Each end of an open HTD 5M belt, 20 mm wide with its teeth down, must be held in a carriage and drawn tight. Heights count from two ledges in the carriage, 24.4 mm apart, in a tunnel 28.6 mm wide. The belt's pitch line is 2.6 mm below them, the carriage's roof 12.3 mm above. Outward the tunnel opens into a pocket 47.2 mm wide and 35.5 mm long. Two M4 screws pull inward, 19 mm to each side and 6.8 mm above the ledges. Underneath, the rail has a channel 25 mm wide with its floor 11.7 mm down, between lips that end 0.7 mm below the ledges. The belt pulls with up to 515 N. A plate held by two M3 screws will press on its back, and the belt is laid in with the carriage rolled aside. We need 4,000 a year.

With the belt 9.4 mm below the screws, 515 N tries to tip the part with 4.8 N m. It therefore reaches up to the roof with two ears at its outer end and rests on the ledges with its tail. About 33 mm apart, these take some 150 N each, and the screws, free in 4.5 mm holes, only pull.

It is milled from 6061-T6 flat bar. A keel 23.6 mm wide hangs in the rail's channel with 0.7 mm on each side. Seven 3.2 mm holes are drilled across it at 5 mm pitch, and a trough 20.6 mm wide is then milled down into them. That leaves round grooves for the teeth without a form cutter, at 515 / 7 = 74 N per tooth.

While loose, the clamp lies on the rail's lips. A 2 mm bevel under its nose lifts it onto the ledges as the carriage rolls back, and the ears have a 1 mm lead-in for the roof.

CAD program (build123d, mm):

```python
"""Belt clamp. Its keel's inner end is at x = 0, and the carriage's ledges are at z = 47.7. The belt's end lies in the trough, on seven grooves. The tension screws pull on its two ears, and its tail rests on the carriage's ledges."""

from functools import cache
from math import pi
from build123d import *

BLOCK = 60                                   # twice the height of the belt pulleys' axis
AXIS_Z = BLOCK / 2
LEAD_IN = 0.3
CLEAR = {3: 3.2, 4: 4.5}
BELT_PITCH = 5
TOOTH_H = 2.1
CORD = 0.57
TEETH = 19
LEAD = TEETH * BELT_PITCH
PITCH_R = LEAD / (2 * pi)
PULLEY_R = PITCH_R - CORD
TIP_R = PULLEY_R - TOOTH_H
GROOVE_R = 1.6
TUNNEL_Y = 14.3
ROOF_Z = 60
LEDGE_Z = 47.7
POCKET_Y = 23.6
POCKET_R = 3.2
GRIP_TEETH = 7
CLAMP_L = GRIP_TEETH * BELT_PITCH
CLAMP_PLAY, CLAMP_R = 0.3, 1.5
TAIL_L, EAR_L, EAR_LEAD_IN = 12, 8, 1
NOSE_L, NOSE_BEVEL = 2.5, 2                  # the tail's nose lifts a loose clamp off the rail's lips onto the ledges
KEEL_Y, KEEL_Z, TROUGH_Y, CREST_Z, PAD_SEAT_Z = 11.8, 38.2, 10.3, 44.2, 52.2
GRIP_SCREW_Y = 13.6
TENSION_Y = 19
TENSION_Z = 54.5
TENSION_HOLE_D = CLEAR[4]
UP = (Align.CENTER, Align.CENTER, Align.MIN)
SIDES = (-1, 1)


@cache
def rounded(*corners):
    """A face through corners (u, v) or (u, v, radius)."""
    with BuildSketch() as face:
        Polygon(*[c[:2] for c in corners], align=None)
        for u, v, r in [c for c in corners if len(c) == 3]:
            fillet(face.vertices().sort_by_distance((u, v, 0))[0], r)
    shape = face.sketch.face()
    return shape if shape.normal_at().Z > 0 else -shape


def end_plane(x, way):
    """A plane on an end face, with its normal pointing out along X."""
    return Plane((x, 0, 0), x_dir=(0, way, 0), z_dir=(way, 0, 0))


KEY_HOLES = [(way * TENSION_Y, TENSION_Z) for way in SIDES]
HEAD_Y, TAIL_Y, EAR_Z = POCKET_Y - CLAMP_PLAY, TUNNEL_Y - CLAMP_PLAY, ROOF_Z
GROOVES_X = [(k + 0.5) * BELT_PITCH for k in range(GRIP_TEETH)]
GROOVES_Z = AXIS_Z + TIP_R + GROOVE_R
GRIP_SCREWS = [(CLAMP_L / 2, way * GRIP_SCREW_Y) for way in SIDES]

half = [(-NOSE_L, TAIL_Y, CLAMP_R), (TAIL_L, TAIL_Y, POCKET_R), (TAIL_L, HEAD_Y, POCKET_R), (CLAMP_L, HEAD_Y)]
with BuildPart() as clamp:
    extrude(Plane.XY.offset(LEDGE_Z) * rounded(*half, *[(c[0], -c[1], *c[2:]) for c in reversed(half)]), PAD_SEAT_Z - LEDGE_Z)
    with BuildSketch(Plane.XZ), Locations((-NOSE_L, LEDGE_Z)):
        Polygon((0, 0), (NOSE_BEVEL, 0), (0, NOSE_BEVEL), align=None)
    extrude(amount=HEAD_Y, both=True, mode=Mode.SUBTRACT)
    with Locations((CLAMP_L - EAR_L / 2, 0, PAD_SEAT_Z)):
        Box(EAR_L, 2 * HEAD_Y, EAR_Z - PAD_SEAT_Z, align=UP)
    chamfer(clamp.edges().group_by(Axis.Z)[-1].sort_by(Axis.X)[0], EAR_LEAD_IN)
    with Locations((CLAMP_L / 2, 0, KEEL_Z)):
        Box(CLAMP_L, 2 * KEEL_Y, LEDGE_Z - KEEL_Z, align=UP)
    # The grooves are holes across the keel, which the trough cuts open
    with Locations(Plane.XZ), Locations([(x, GROOVES_Z) for x in GROOVES_X]):
        Hole(GROOVE_R)
    with Locations((CLAMP_L / 2, 0, CREST_Z)):
        Box(CLAMP_L + 2 * NOSE_L, 2 * TROUGH_Y, EAR_Z - CREST_Z, align=UP, mode=Mode.SUBTRACT)
    with Locations(end_plane(CLAMP_L, 1)), Locations(KEY_HOLES):
        Hole(TENSION_HOLE_D / 2, EAR_L)
    with Locations([(x, y, PAD_SEAT_Z) for x, y in GRIP_SCREWS]):
        CounterSinkHole(3 / 2, 3 / 2 + LEAD_IN, PAD_SEAT_Z - LEDGE_Z, 90)

result = clamp.part
```
